- Closes the battery box in a baby toy's back; only a tool may open it, and the screw must stay with it.
- Datum: centre of the recess, on the toy's flat outer face; depths inward.
- Recess: 52 × 25.4 mm, corner radius 2.7, seat 2.2 mm deep. A round bay above it, 8.4 mm across, is centred 16.4 mm up and 3.5 mm deep, joined by a 7.4 mm neck. In the bay's floor a pocket, 5.3 mm across and 0.7 mm deep, takes the keeper washer. Inside the seat the battery box is open, 46 × 22 mm.
- Lower edge: three openings, 8.6 mm wide, at x = 0 and ±15.5, run 2.4 mm under the shell's 2 mm wall.
- Two AAA cells, up to 10.5 mm across, lie crosswise with axes 5.5 mm above and below centre, 8.45 mm deep.
- Screw: M2.5 × 8, head 5.0 × 2.1 mm, waist 1.9 mm for a 4.5 mm keeper washer.
- A fall drives the cells against it with about 160 N. Prying at a corner: 30 N.
- 60,000 yearly.

One screw keeps battery changes quick, so the other edge has to hold itself. Three tabs, 8 mm wide and 1.8 mm thick, hook about 2.2 mm under the shell's wall, with a lead-in on their tips for swinging the door in.

The plate is ABS, injection moulded, 51.6 × 25 × 2.2 mm, flush with the back and with 0.2 mm of play all round. Ribs of 1.2 mm behind it stiffen it against the cells' 160 N. They are hollowed to a radius of 5.45 mm, so each cell lies in a cradle and can't gather much speed before it hits.

The screw sits in an eye at the top, its head sunk 2.1 mm and so flush. A floor of 1.4 mm under the head has a 2.7 mm hole. The thread passes through it, and the washer clipped on the waist behind then keeps the screw in the door.

The upper corners are the weak spot: I estimate that 30 N lifts one by 2 mm, just less than the plate's thickness. That needs a test.

The part in build123d (millimetres):

```python
"""Battery door, in the toy's own axes: y points out of its back and z up. The brief's datum is at x = 0, y = 21, z = 18."""

import math
from functools import cache
from build123d import *

WALL = 2.0
RIB = 1.2
DRAFT, BUTTON_DRAFT = 0.5, 1  # degrees: on the screw's eye, its neck and the recess for the head; the second is not used here
LEAN, BUTTON_LEAN = (math.tan(math.radians(angle)) for angle in (DRAFT, BUTTON_DRAFT))
BACK = 21.0  # the flat of the back, which takes the door
DOOR_SCREW = (2.5, 8, 5.0, 2.1)
CELL_D = 10.3
BAY_Z = 18
CELL_PITCH = 11
BAY_FLOOR = 7.4
CELL_Y = BAY_FLOOR + CELL_D / 2
DOOR = (51.6, 25)
DOOR_T = 2.2
DOOR_CORNER = 2.5
DOOR_SEAT = BACK - DOOR_T
DOOR_TABS, DOOR_TAB, DOOR_HOOK = (-15.5, 0, 15.5), (8, 2.4, 1.8), BACK - WALL - 0.1  # x; width, reach, thickness; the face that lies under the shell's wall
DOOR_LEAD_IN = (0.4, 0.5)  # on the tip of a tab: depth, length
DOOR_RIB_H, DOOR_RIB_Z, DOOR_RIBS, CRADLE_R = 2.3, 10, (2.8, 12.3, 21.7), 5.45  # ribs along the cells, and x of those that cradle them
DOOR_SCREW_AT, DOOR_EAR_D, DOOR_NECK, DOOR_SINK, DOOR_FLOOR, DOOR_HOLE = (0, 34.4), 8.0, 7.0, 2.1, 1.4, 2.7
DOOR_BOSS_Y = BACK - DOOR_SINK - DOOR_FLOOR


def post(x, z, tip, root, d, lean=LEAN):
    """A round post along y, d across at its tip, that widens toward its root."""
    stand, length = Plane((x, tip, z), x_dir=(0.6, 0, 0.8), z_dir=(0, root - tip, 0)), abs(root - tip)
    return Solid.make_cone(d / 2, d / 2 + length * lean, length, stand) if lean else Solid.make_cylinder(d / 2, length, stand)


def pad(x, z, tip, root, size, corner=0.0, taper=DRAFT, edge=0.0):
    """An oblong block along y, of that size at its tip, that widens toward its root; edge rounds the rim of the tip."""
    with BuildPart() as block:
        for y in (tip, root):
            more = abs(y - tip) * math.tan(math.radians(taper))
            with BuildSketch(at_depth(y)), Locations((x, z)):
                if corner:
                    RectangleRounded(size[0] + 2 * more, size[1] + 2 * more, corner + more)
                else:
                    Rectangle(size[0] + 2 * more, size[1] + 2 * more)
        loft(ruled=True)
        if edge:
            fillet(block.edges().group_by(Axis.Y)[0 if tip < root else -1], edge)
    return block.part


def at_depth(y):
    """The plane across y in which a sketch has the toy's x and z; it faces the front."""
    return Plane.XZ.offset(-y)


def both(places):
    return [(side * x, *rest) for x, *rest in places for side in (1, -1)]


CELL_ZS = (BAY_Z - CELL_PITCH / 2, BAY_Z + CELL_PITCH / 2)


@cache
def make_battery_door():
    """A ribbed plate, with three tabs along its lower edge and the screw in the middle of the upper."""
    edge = BAY_Z - DOOR[1] / 2
    wide, reach, thick = DOOR_TAB
    neck = DOOR_SCREW_AT[1] - BAY_Z - DOOR_RIB_Z
    with BuildPart() as door:
        with BuildSketch(at_depth(DOOR_SEAT)), Locations((0, BAY_Z)):
            with GridLocations(0, DOOR_RIB_Z, 1, 3):
                Rectangle(2 * DOOR_RIBS[-1] + RIB, RIB)
            with Locations(*both([(x, 0) for x in DOOR_RIBS])):
                Rectangle(RIB, 2 * DOOR_RIB_Z)
        extrude(amount=DOOR_RIB_H)
        with BuildSketch(Plane.YZ), Locations(*[(CELL_Y, z) for z in CELL_ZS]):
            Circle(CRADLE_R)
        extrude(amount=DOOR[0] / 2, both=True, mode=Mode.SUBTRACT)
        with BuildSketch(at_depth(BACK)), Locations((0, BAY_Z)):
            RectangleRounded(*DOOR, DOOR_CORNER)
        extrude(amount=DOOR_T)
        add([post(*DOOR_SCREW_AT, DOOR_BOSS_Y, BACK, DOOR_EAR_D - 0.1), pad(DOOR_SCREW_AT[0], DOOR_SCREW_AT[1] - neck / 2, DOOR_BOSS_Y, BACK, (DOOR_NECK, neck))])
        add([post(*DOOR_SCREW_AT, BACK - DOOR_SINK, BACK + 1, DOOR_SCREW[2] + 0.4), post(*DOOR_SCREW_AT, DOOR_BOSS_Y - 1, BACK, DOOR_HOLE, 0)], mode=Mode.SUBTRACT)
        root, under = BAY_Z - DOOR_RIB_Z, DOOR_HOOK - thick
        with BuildSketch(*[Plane.YZ.offset(x) for x in DOOR_TABS]):  # the tabs hook under the shell's wall
            Polygon((DOOR_HOOK, root), (under, root), (under, edge - reach), (DOOR_HOOK - DOOR_LEAD_IN[0], edge - reach), (DOOR_HOOK, edge - reach + DOOR_LEAD_IN[1]), align=None)
        extrude(amount=wide / 2, both=True)
    return door.part


result = make_battery_door()
```
